The horn is the lever on a servo's output shaft and pulls a rod. Heights are from the top of the servo case.

- Shaft: 25 V teeth, 5.9 mm outside, 5.3 mm root, 90-degree gaps, ending at 4.5 mm with a 0.4 mm chamfer; an M3 thread in its end.
- Rods are held by M3 bolts, 20 or 24 mm from the axis.
- 3.48 N m at stall, either way: 174 N at 20 mm or 145 N at 24 mm.
- No play may grow on the shaft under reversing load.
- The user fits and removes it with hand tools.
- It must clear the case through a full turn.
- 3,000 a year, used outdoors.

Reversing loads would soon work a plain push fit loose, so the hub clamps. A 0.8 mm slit runs right across it and ends in a 2.5 mm hole in the arm. An M2 screw on each side of the shaft, put in from opposite sides, draws the halves together.

I mill it from 6061-T6, broach the socket and anodise it. The socket has 25 V ribs and is 2.95 mm deep, ending on the shaft's chamfer. About 2.5 mm of it bears fully, at some 80 MPa in stall.

The hub is 15 mm across and 6 mm high, which leaves room for the clamp screws beside the shaft. The arm is 7.6 mm wide and 3.8 mm thick. Its weak place is the slit's end hole, 9.2 mm from the axis: 145 N x 14.8 mm gives about 60 MPa there.

Bosses 1.4 mm high lengthen the M3 threads at 20 and 24 mm. A recess 8 mm across leaves room for the head of an M3 centre screw, which is not supplied.

The model, in CadQuery:

```python
"""Horn.

The hub's underside is at z = 0, 1.4 mm above the top of the case.
HORN_Z and SPLINE_TOP_Z alone are heights from a joint of the case, 15 mm below its top."""

from math import asin, cos, degrees, radians, sin
import cadquery as cq

LEAD_IN, SMALL_LEAD_IN = 0.3, 0.2  # the small one where a thin wall or a short land leaves no more
SCREW_D = 2
SCREW_HOLE = 2.2
SPLINE_TEETH = 25
SPLINE_D = 5.9
SPLINE_TOP_Z = 19.5
SPLINE_EDGE = 0.4
SPLINE_ROOT_D = 5.3
SPLINE_GAP_ANGLE = 90
HORN_THREAD_D = 3
HORN_Z, HORN_H, HORN_HUB_D, HORN_ARM_W, HORN_ARM_T, HORN_L, HORN_BLEND_R = 16.4, 6, 15, 7.6, 3.8, 27.2, 6
HORN_EDGE, HORN_RECESS_D, HORN_RECESS_H, HORN_CENTRE_HOLE = 0.3, 8, 1, 3.2
LINK_RADII, LINK_BOSS_D, LINK_BOSS_H, LINK_BOSS_BLEND_R = (20, 24), 5.4, 1.4, 1.7
SLIT_W, SLIT_END_X, SLIT_END_D = 0.8, 9.2, 2.5
CLAMP_X = 4.8
CLAMP_Z = 2.2
CLAMP_SEAT_Y = 3.4
CLAMP_NOTCH_W = 4.1
CLAMP_NOTCH_H = 4.3
CLAMP_NOTCH_R = 0.65
SPLINE_PLAY, SOCKET_BORE, SOCKET_D, CHIP_ROOM = 0.01, 5.4, 5.96, 1
SOCKET_DEPTH = SPLINE_TOP_Z - HORN_Z - SPLINE_EDGE + (SPLINE_D - SOCKET_BORE) / 2  # the ends of its grooves stop on the spline's chamfer


def polar(radius, angle):
    return radius * cos(radians(angle)), radius * sin(radians(angle))


def half_gap(radius, play=0.0):
    """Half the angle that a V gap of the spline spans at a radius, in degrees, less a play on the flank."""
    flank = SPLINE_GAP_ANGLE / 2
    return flank - degrees(asin((SPLINE_ROOT_D / 2 * sin(radians(flank)) + play) / radius))


def spline_socket():
    """Corners of the broached hole that takes the spline: a V rib for each gap."""
    flank = [(d / 2, half_gap(d / 2, SPLINE_PLAY)) for d in (SOCKET_D, SOCKET_BORE)]
    rib = [(r, -half) for r, half in flank] + flank[::-1]
    return [polar(r, (k + 0.5) * 360 / SPLINE_TEETH + half) for k in range(SPLINE_TEETH) for r, half in rib]


def lead_in(d, size=LEAD_IN):
    """The countersink of a bore whose mouth is at z = 0 and which runs up from there."""
    mouth, tip = d / 2 + size, d / 4
    return cq.Workplane(obj=cq.Solid.makeCone(mouth, tip, mouth - tip))


link_points = [(r, 0) for r in LINK_RADII]

arm = (
    cq.Workplane("XY", origin=(HORN_L / 2, 0, HORN_H - HORN_ARM_T))
    .slot2D(HORN_L, HORN_ARM_W)
    .extrude(HORN_ARM_T)
)
link_bosses = (
    cq.Workplane("XY", origin=(LINK_RADII[0], 0, HORN_H - HORN_ARM_T - LINK_BOSS_H))
    .circle(LINK_BOSS_D / 2)
    .extrude(LINK_BOSS_H)
    .union(
        cq.Workplane("XY", origin=(LINK_RADII[1], 0, HORN_H - HORN_ARM_T - LINK_BOSS_H))
        .circle(LINK_BOSS_D / 2)
        .extrude(LINK_BOSS_H)
    )
    .edges("|Z")
    .edges("<X")
    .fillet(LINK_BOSS_BLEND_R)
)

horn = (
    cq.Workplane("XY", origin=(0, 0, HORN_H - HORN_ARM_T))
    .circle(HORN_HUB_D / 2)
    .extrude(HORN_ARM_T)
    .union(arm)
    .edges("|Z")
    .edges("<X")
    .fillet(HORN_BLEND_R)
    .faces(">Z")
    .edges()
    .chamfer(HORN_EDGE)
    .union(cq.Workplane("XY").circle(HORN_HUB_D / 2).extrude(HORN_H - HORN_ARM_T))
    .union(link_bosses)
    .cut(cq.Workplane("XY").polyline(spline_socket()).close().extrude(SOCKET_DEPTH))
    .cut(cq.Workplane("XY").circle(SOCKET_BORE / 2).extrude(SOCKET_DEPTH + CHIP_ROOM))
    .cut(lead_in(SOCKET_D, SMALL_LEAD_IN))
    .faces(">Z")
    .workplane(origin=(0, 0, 0))
    .cboreHole(HORN_CENTRE_HOLE, HORN_RECESS_D, HORN_RECESS_H)
    .faces(">Z")
    .workplane(origin=(0, 0, 0))
    .pushPoints(link_points)
    .hole(HORN_THREAD_D)
)

# The slit, and a clamp screw across it from each side
horn = (
    horn.faces(">Z")
    .workplane(origin=(SLIT_END_X, 0, 0))
    .hole(SLIT_END_D)
    .cut(
        cq.Workplane("XY")
        .box(HORN_L, SLIT_W, HORN_H, centered=(False, True, False))
        .translate((SLIT_END_X - HORN_L, 0, 0))
    )
)
for side in (-1, 1):
    seat = cq.Plane(
        origin=(side * CLAMP_X, -side * CLAMP_SEAT_Y, CLAMP_Z), xDir=(side, 0, 0), normal=(0, -side, 0)
    )
    notch = (
        cq.Workplane(seat)
        .center(0, CLAMP_NOTCH_H - CLAMP_Z - HORN_H / 2)
        .rect(CLAMP_NOTCH_W, HORN_H)
        .extrude(HORN_HUB_D / 2)
        .edges("|Y")
        .fillet(CLAMP_NOTCH_R)
    )
    horn = (
        horn.cut(notch)
        .copyWorkplane(cq.Workplane(seat))
        .cboreHole(SCREW_D, SCREW_HOLE, CLAMP_SEAT_Y)
    )

result = horn
```
